A round socket barrel has to be carried on a cabinet panel, outdoors, with both seams watertight. This part joins the two. Heights are in mm from the panel's front face.

- Panel: 95 cut-out, four M6 screws on a 100 square.
- Barrel foot: 108.4 across, front face at 22.9; below it a 102 spigot, ending at 9.9. Six 3.5 mm tapping screws enter the spigot's end from behind, at radius 47.5, every 60° from 30°.
- Barrel seal: an O-ring, 102 x 3, round the spigot, squeezed by 20 to 25%.
- A contact insert 87.2 across passes through the middle from behind.
- Panel gasket: 3.5 thick, to be held at 2.9 whatever the screw torque. Its rim, 119.2 inside, stretches over this part's edge. Round each screw it has two open arcs, 3 apart, between radii 4.3 and 5.5. The rubber inside them, bored 5, is a grommet that seals the screw.
- Load: 37 N m from a hanging cable.
- 10,000 a year.

If this part bows, the gasket loses its squeeze, so stiffness comes first: PA6-GF30 V0, moulded as a box 120 mm square and 20 deep. Its walls are 2.6 mm, with 24 radial ribs of 1.4 mm behind. Everything opens forward or backward, so a straight-pull tool is enough.

From the front, a recess takes the barrel's foot. Below it a 106.6 mm bore leaves 2.3 mm for the 3 mm O-ring, a 23% squeeze, and a cone leads the ring in. The spigot stands on a 3.5 mm floor with six screw holes and an 88 mm opening for the insert.

Each M6 screw has a boss 16 mm across, which runs into the box's corner and has a steel bush moulded in. The bush reaches from the front face to the panel, so the screw clamps steel and not plastic. Two curved feet on it pass through the gasket's arcs and stop on the panel, 2.9 mm below the flange's back. The boss squeezes the gasket all round the bush, which keeps water that creeps between steel and plastic out of the cabinet. Tilting about the bottom edge, the cable's 37 N m puts about 170 N on each upper screw.

The feet are steel because the gasket must stay at 2.9 mm whatever the torque. They have only about 35 mm² at each screw, and the 10 N m usual for a steel M6 presses on it with about 8 kN, or 240 MPa. That would crush plastic feet, which could stand only about 2 N m. The bush is of stainless steel 303, cold-drawn to a yield of at least 350 MPa. Even the proof load of a class 8.8 M6, 11.6 kN, puts only about 330 MPa on its feet.

The bush is a separate turned piece, asked of its designer at these sizes: 22.9 mm long, 11.2 across and bored 6.4. Its rear end is counterbored 8.4 and slotted 3 wide, both 2.9 deep, which leaves the two feet. A groove 4 wide and 10 across, starting 10.9 from the feet's ends, locks it in the plastic. Four are laid in the tool for each flange, with their slots level to pass the gasket's rubber. The program draws the plastic alone.

CAD program (build123d, mm):

```python
"""Flange. Z is 0 at the barrel's mouth and runs forward; the panel's front face is at PANEL_Z, -98.9."""

from math import radians, tan
from build123d import *

DRAFT = 0.55
SEAM_R, FOOT_Z = 54.5, -76
FOOT_THICK = 4
SEAT_Z = -89
O_RING_BORE = 102
GLAND_DEPTH = 2.3
GLAND_WIDTH = 3.8
SPIGOT_R, GLAND_Z = O_RING_BORE / 2, FOOT_Z - FOOT_THICK
GLAND_R, FOOT_RIM_Z = SPIGOT_R + GLAND_DEPTH, FOOT_Z - FOOT_THICK / 2
BARREL_SCREW_R = 47.5
SCREW_CLEAR = 3.9
FLANGE_SIDE, FLANGE_CORNER, FLANGE_DEPTH, FLANGE_WALL = 120, 9, 20, 2.6
MOUNT_PITCH = 100  # for M6 screws, round a panel cut-out of 95
FLANGE_FLOOR, FLANGE_OPENING_R, FLANGE_RIBS, MOUNT_BOSS_R = 3.5, 44, 24, 8
BUSH_R, BUSH_GROOVE_R, BUSH_GROOVE = 5.6, 5, (8, 12)  # the groove's ends, from the flange's back
GASKET_THICK = 3.5
GASKET_SQUEEZE = 0.6
BACK_Z, CUP_R = FOOT_Z - FLANGE_DEPTH, SPIGOT_R + 0.2
PANEL_Z = BACK_Z + GASKET_SQUEEZE - GASKET_THICK  # the steel bushes' feet stop here and set the squeeze
RIB_THICK = 1.4
BARREL_SCREWS = [Rot(Z=30 + 60 * k) * Pos(BARREL_SCREW_R, 0) for k in range(6)]


def lean(length, angle=DRAFT):
    return abs(length) * tan(radians(angle))


def level(z):
    return Plane.XY.offset(z)


def profile(*points):
    """A half section of (radius, level) corners."""
    return Face(Wire.make_polygon([(r, 0, z) for r, z in points]))


def turned(*points, start=0, arc=360):
    with BuildPart() as body:
        revolve(profile(*points), Axis.Z, arc)
    return body.part.rotate(Axis.Z, start)


def flange_recess():
    """The foot lies flush in it; a cone leads the O-ring into its bore, and the spigot stands on the floor."""
    step = GLAND_Z - GLAND_WIDTH
    return turned((0, FOOT_Z), (SEAM_R + 0.3, FOOT_Z), (SEAM_R, FOOT_RIM_Z), (GLAND_R, GLAND_Z), (GLAND_R - 0.05, step),
                  (CUP_R, step), (CUP_R - 0.05, SEAT_Z), (0, SEAT_Z))


def bush_seat():
    """Filled by a steel bush, laid in the tool with the slot between its feet along X; its groove locks it in."""
    low, high = [BACK_Z + z for z in BUSH_GROOVE]
    return turned((0, BACK_Z), (BUSH_R, BACK_Z), (BUSH_R, low), (BUSH_GROOVE_R, low), (BUSH_GROOVE_R, high),
                  (BUSH_R, high), (BUSH_R, FOOT_Z), (0, FOOT_Z))


under, step, floor = FOOT_Z - FLANGE_WALL, GLAND_Z - GLAND_WIDTH, SEAT_Z - FLANGE_FLOOR
with BuildPart() as hollow:  # cored and ribbed from behind
    with BuildSketch(level(BACK_Z)):
        RectangleRounded(FLANGE_SIDE - 2 * FLANGE_WALL, FLANGE_SIDE - 2 * FLANGE_WALL, FLANGE_CORNER - FLANGE_WALL)
    extrude(amount=FLANGE_DEPTH - FLANGE_WALL, taper=1)
    add(turned((0, FOOT_Z), (FLANGE_SIDE / 2 + 4, FOOT_Z), (GLAND_R + FLANGE_WALL, under - 2.5), (GLAND_R + FLANGE_WALL - 0.1, step - 1),
               (CUP_R + FLANGE_WALL, step - 3), (CUP_R + FLANGE_WALL - 0.2, floor), (0, floor)), mode=Mode.SUBTRACT)
    with BuildSketch(level(floor)), PolarLocations(CUP_R + 16, FLANGE_RIBS):
        Rectangle(32, RIB_THICK)
    extrude(amount=FOOT_Z - floor, taper=-DRAFT, mode=Mode.SUBTRACT)
with BuildPart() as flange:
    with BuildSketch(level(BACK_Z)):
        RectangleRounded(FLANGE_SIDE, FLANGE_SIDE, FLANGE_CORNER)
    extrude(amount=FLANGE_DEPTH, taper=1.5)
    fillet(flange.edges().group_by(Axis.Z)[-1], 1.5)
    add(hollow.part, mode=Mode.SUBTRACT)
    add(flange_recess(), mode=Mode.SUBTRACT)
    with Locations((0, 0, SEAT_Z)):
        Hole(FLANGE_OPENING_R, FLANGE_FLOOR)
        with Locations(BARREL_SCREWS):
            Hole(SCREW_CLEAR / 2, FLANGE_FLOOR)
    with GridLocations(MOUNT_PITCH, MOUNT_PITCH, 2, 2):
        add(turned((0, BACK_Z), (MOUNT_BOSS_R, BACK_Z), (MOUNT_BOSS_R + lean(FLANGE_DEPTH), under + 1), (0, under + 1)))
        add(bush_seat(), mode=Mode.SUBTRACT)

result = flange.part
```
